- Job: closes the rear of a servo motor's stator; carries the rear bearing, the encoder and the encoder housing.
- Datum: shaft axis and housing joint face; z toward the stator, x and y seen from the encoder.
- Stator: face at z = 15.3, centring bore 53.5 × 2.5 deep. M3 tie screws at (25, 15.5) and quarter turns enter 7.2. Earth pin, 2 diameter, at (25, −15.5).
- Bearing 10 × 26 × 8 at z = 3.3 to 11.3, free to slide; a spring behind it, 3 high, pushes with up to 48 N. Radial load 12 N. The shaft runs on through the bell to the encoder, 10 in diameter down to z = 2.8 and 6.34 beyond.
- Winding and leads: radii 15.9 to 24.9, down to z = 5; the winding's inner insulating ring, from radius 15, ends at z = 11. Lead grommet for a 5.5 hole, 4.5 thick, at (20.15, 0).
- Housing: bore 53.5 × 2 deep; M3 screws on a 50.4 square enter 5.1.
- Encoder: seat at z = −1.5, pilot 11.95, M2.5 screws on a 46 circle at 45° and 225°.
- Earth screw M3 at (9.8, −21).
- About 100 °C; 3,000 yearly.

Three neighbours meet here, so one piece gives each its own register. It is cast in A380 because the winding room, its boss and the corner recesses all come from the die.

Spigots of 53.4 mm on both sides centre stator and housing. The bearing seat is bored to 26.01 mm, so the outer ring slides under its spring. Seat and stator spigot are cut in one set-up, because their common axis sets the rotor's air gap.

The boss stops at z = 9.8. That guides about 6 mm of the bearing and keeps metal away from the inner coil ends. Its 31.2 mm diameter passes inside the leads. The floor is 4.5 mm thick over the winding room, which suits the grommet and gives the small screws their thread.

Tie screw threads are blind, 8.5 mm deep. The threads for the housing screws run through 7.3 mm ears into the open corner recesses, where they end in chamfered mouths.

CAD program (FreeCAD, mm):

```python
"""Rear bell. z = 0 is the face toward the housing and z points to the stator, so that x is reversed."""

import FreeCAD as App
import Part
from FreeCAD import Vector
from math import cos, radians, sin, tan

FRAME = 57.5
HALF = FRAME / 2
CORNER_R = 3
BAND = 38.4  # flat between two corner recesses
RECESS_R = 4
EAR_ROOT_R = 0.5  # where the walls of a corner recess meet the ear
FRONT_BELL_L = 16
STACK_L = 80
REAR_BELL_L, REAR_EAR = 15.3, 7.3
STACK_AT = FRONT_BELL_L
HOUSING_AT = STACK_AT + STACK_L + REAR_BELL_L
LEAD_IN = 0.4
DRAFT, CORE_DRAFT = 1, 2.5
CAST_R = 0.8
M3 = 3
M2_5 = 2.5
TIE_OUT, TIE_ASIDE = 25, 15.5  # one tie screw to a side, like a pinwheel
TIE_THREAD, TIE_DRILLED = 8.5, 10.5
COVER_PITCH = 50.4
REGISTER_D, REGISTER_PLAY, SPIGOT_H = 53.5, 0.1, 1.5
SPIGOT_D = REGISTER_D - REGISTER_PLAY
CAVITY_D = 51
REAR_BEARING = (10, 26, 8)
REAR_SEAT_D = REAR_BEARING[1] + 0.01
REAR_BEARING_AT = 100
REAR_WALL, REAR_BOSS_D, REAR_BOSS_AT, REAR_THROAT = 3, 31.2, 101.5, 12
WAVE_AT = REAR_BEARING_AT + REAR_BEARING[2]
WAVE_FITTED = 3  # 6.6 free and 11 N a mm: 40 N, and 31 to 48 N with the stack 1% off its length
REAR_FLOOR_AT = WAVE_AT + WAVE_FITTED
LEAD_HOLE, LEAD_HOLE_R = 5.5, 20.15
BOND_SCREW_R, BOND_SCREW_ANGLE = 23.2, 295  # earths the rear bell
EARTH_PIN_XY = (TIE_OUT, -TIE_ASIDE)  # a spring pin in the rear bell bites the bare edges of the last sheets: it earths and clocks the stack
EARTH_PIN_D = 2
EARTH_PIN_SUNK = 3
EAR_CIRCLE = 46
EAR_ANGLES = (45, 225)


def polar(r, angle):
    return r * cos(radians(angle)), r * sin(radians(angle))


def turned(x, y, angle):
    c, s = polar(1, angle)
    return x * c - y * s, x * s + y * c


def four_ways(points):
    """The points, repeated at each quarter turn."""
    return [turned(x, y, 90 * k) for k in range(4) for x, y in points]


TIE_HOLES = four_ways([(TIE_OUT, TIE_ASIDE)])
COVER_HOLES = four_ways([(COVER_PITCH / 2, COVER_PITCH / 2)])
BOND_XY = polar(BOND_SCREW_R, BOND_SCREW_ANGLE)
EAR_HOLES = [polar(EAR_CIRCLE / 2, angle) for angle in EAR_ANGLES]


def rims(part, d, z):
    """The circular edges of diameter d at height z."""
    return [e for e in part.Edges if isinstance(e.Curve, Part.Circle)
            and abs(2 * e.Curve.Radius - d) < 1e-3 and abs(e.Curve.Center.z - z) < 1e-3]


def blind_hole(d, depth, point):
    """The room of a drilled hole, from z = 0 down to a point of that angle."""
    tip = d / 2 / tan(radians(point / 2))
    hole = Part.makeCylinder(d / 2, depth, Vector(0, 0, -depth))
    return hole.fuse(Part.makeCone(0, d / 2, tip, Vector(0, 0, -depth - tip))).removeSplitter()


def tapped_hole(d, pitch, thread, drilled):
    """The room of a blind tapped hole, from z = 0 down to the drill's point."""
    core = blind_hole(d - pitch, drilled, 140)
    return core.fuse(Part.makeCylinder(d / 2, thread, Vector(0, 0, -thread))).removeSplitter()


def through_hole(d, x, y):
    """The room of a hole through the whole bell."""
    return Part.makeCylinder(d / 2, REAR_BELL_L + 2 * SPIGOT_H + 2, Vector(x, y, -SPIGOT_H - 1))


def rounded_square(low, high, r, z):
    """A wire at height z round the square from (low, low) to (high, high)."""
    a, b = low + r, high - r
    arcs = [Part.makeCircle(r, Vector(x, y, z), Vector(0, 0, 1), angle, angle + 90)
            for x, y, angle in [(b, b, 0), (a, b, 90), (a, a, 180), (b, a, 270)]]
    edges = []
    for k, arc in enumerate(arcs):
        following = arcs[(k + 1) % 4]
        edges += [arc, Part.makeLine(arc.Vertexes[-1].Point, following.Vertexes[0].Point)]
    return Part.Wire(edges)


def drafted_block(low, high, r, z, length, angle):
    """A rounded square block that widens upward by the angle."""
    grown = length * tan(radians(angle))
    return Part.makeLoft([rounded_square(low, high, r, z),
                          rounded_square(low - grown, high + grown, r + grown, z + length)], True, True)


def bell_body(length, ear):
    """A bell's drafted outside, square at z = 0, with the four corner recesses behind its ears."""
    recess = drafted_block(BAND / 2, BAND / 2 + HALF, RECESS_R, ear, length, DRAFT)
    recess = recess.makeFillet(EAR_ROOT_R, [e for e in recess.Edges if abs(e.CenterOfMass.z - ear) < 1e-3])
    body = drafted_block(-HALF, HALF, CORNER_R, 0, length, -DRAFT)
    body = body.cut([recess.rotated(Vector(0, 0, 0), Vector(0, 0, 1), 90 * k) for k in range(4)])
    # the outline of each recess on the outside walls
    outline = [e for e in body.Edges if ear - 0.01 < e.CenterOfMass.z < length - 0.01
               and all(max(abs(v.X), abs(v.Y)) > HALF - 1 for v in e.Vertexes)]
    return body.makeFillet(CAST_R, outline)


def winding_room(boss_d, boss_end, floor, mouth):
    """The cored ring round a bearing boss in which the end turns lie, open toward +z."""
    lean = tan(radians(CORE_DRAFT))
    room = Part.makeCone(CAVITY_D / 2 - lean * (mouth - floor), CAVITY_D / 2 + lean, mouth + 1 - floor, Vector(0, 0, floor))
    boss = Part.makeCone(boss_d / 2 + lean * (boss_end - floor), boss_d / 2, boss_end - floor, Vector(0, 0, floor))
    room = room.cut(boss)
    return room.makeFillet(CAST_R, [e for e in room.Edges if abs(e.CenterOfMass.z - floor) < 1e-3])


def rear_room():
    return winding_room(REAR_BOSS_D, HOUSING_AT - REAR_BOSS_AT, REAR_WALL, REAR_BELL_L + SPIGOT_H)


bell = bell_body(REAR_BELL_L, REAR_EAR)
bell = bell.fuse(Part.makeCylinder(SPIGOT_D / 2, REAR_BELL_L + 2 * SPIGOT_H, Vector(0, 0, -SPIGOT_H))).removeSplitter()
bell = bell.cut(rear_room())
bell = bell.cut(Part.makeCylinder(REAR_SEAT_D / 2, REAR_BELL_L, Vector(0, 0, HOUSING_AT - REAR_FLOOR_AT)))

holes = [through_hole(REAR_THROAT, 0, 0), through_hole(LEAD_HOLE, -LEAD_HOLE_R, 0)]
holes += [through_hole(M2_5, -x, y) for x, y in EAR_HOLES]
holes += [through_hole(M3, x, y) for x, y in COVER_HOLES + [(-BOND_XY[0], BOND_XY[1])]]
tie_hole = tapped_hole(M3, 0.5, TIE_THREAD, TIE_DRILLED)
holes += [tie_hole.translated(Vector(-x, y, REAR_BELL_L)) for x, y in TIE_HOLES]
holes.append(blind_hole(EARTH_PIN_D, EARTH_PIN_SUNK, 140).translated(Vector(-EARTH_PIN_XY[0], EARTH_PIN_XY[1], REAR_BELL_L)))
bell = bell.cut(holes).removeSplitter()

bell = bell.makeChamfer(LEAD_IN, rims(bell, SPIGOT_D, -SPIGOT_H) + rims(bell, SPIGOT_D, REAR_BELL_L + SPIGOT_H) + rims(bell, REAR_THROAT, -SPIGOT_H)
                        + rims(bell, LEAD_HOLE, -SPIGOT_H) + rims(bell, REAR_SEAT_D, HOUSING_AT - REAR_BOSS_AT) + rims(bell, M3, REAR_EAR))

result = bell
Part.show(result)
```
